The rear end of a robot's loading funnel rests on two struts. Each rises from a sloping leg to a sloping ramp tube, and flat gussets on the right side join all three.

- Datum: the strut's lowest rivet, measured up its centreline.
- Rivets, 5 mm: at 0 and 25.4 mm in the lower gusset, at 279.4 and 304.8 mm in the upper.
- Leg and ramp tubes are 25.4 mm wide, and their right sides are flush with the gussets' left faces.
- The leg's face crosses the centreline 30.8 mm below the datum, at 46 degrees to it. The ramp tube's face crosses it at 350.5 mm, at 39 degrees.
- Load: 300 N along the strut, in jolts.
- Two a year.

Strength hardly matters at this load. With 300 N on the 120 mm² left at a row of holes, the direct stress is 2.5 MPa. The gussets hold the strut on one side only, and the middle of their 3 mm sheet lies 14.2 mm off its centreline. That bends the tube, whose section modulus at the holes is 950 mm³: 300 × 14.2 / 950 adds 4.5 MPa. The sum is 7 MPa, and 6061-T6 yields at 240 MPa or more, which leaves plenty for jolts. What matters is that the gussets lie flat, so the strut has the same width as its neighbours: 25.4 mm square 6061 tube with a 1.6 mm wall.

I saw it square to 342.9 mm and drill it every 12.7 mm, which puts holes at all four rivet places. Mitred ends would fit more closely, but they carry nothing, since the load goes through the gussets. So I only check that the square corners stay clear. The tube reaches 12.7 mm below the lowest rivet and 25.4 mm above the highest. Its corners then stop about 4 mm from the leg and 3 mm from the ramp tube, and neither needs trimming.

The part in FreeCAD (millimetres):

```python
"""Funnel strut. It lies along x from its lower end; the brief's datum, the lowest rivet, is at x = 12.7."""

import FreeCAD as App
import Part
from FreeCAD import Vector

INCH = 25.4
GRID, GRID_HOLE = 12.7, 5.1  # hole pattern of the tubes; takes a 5 rivet or an M5 screw
THIN_WALL = 1.6
STRUT_L = 342.9


def grid_stations(length):
    return [k * GRID for k in range(1, int(length / GRID + 0.01))]


def grid_rows(side):
    return (-GRID, 0, GRID) if side > INCH else (0,)


length = STRUT_L
wide = INCH
high = INCH
wall = THIN_WALL
skip = 0

stations = grid_stations(length)
outer = Part.makeBox(length, wide, high, Vector(0, -wide / 2, -high / 2))
inner = Part.makeBox(
    length, wide - 2 * wall, high - 2 * wall, Vector(0, wall - wide / 2, wall - high / 2)
)
part = outer.cut(inner)
part = part.cut([
    Part.makeCylinder(GRID_HOLE / 2, 2 * high, Vector(x, y, -high), Vector(0, 0, 1))
    for x in stations for y in grid_rows(wide)
])
part = part.cut([
    Part.makeCylinder(GRID_HOLE / 2, 2 * wide, Vector(x, -wide, z), Vector(0, 1, 0))
    for x in stations[skip:] for z in grid_rows(high)
])

result = part
Part.show(result)
```
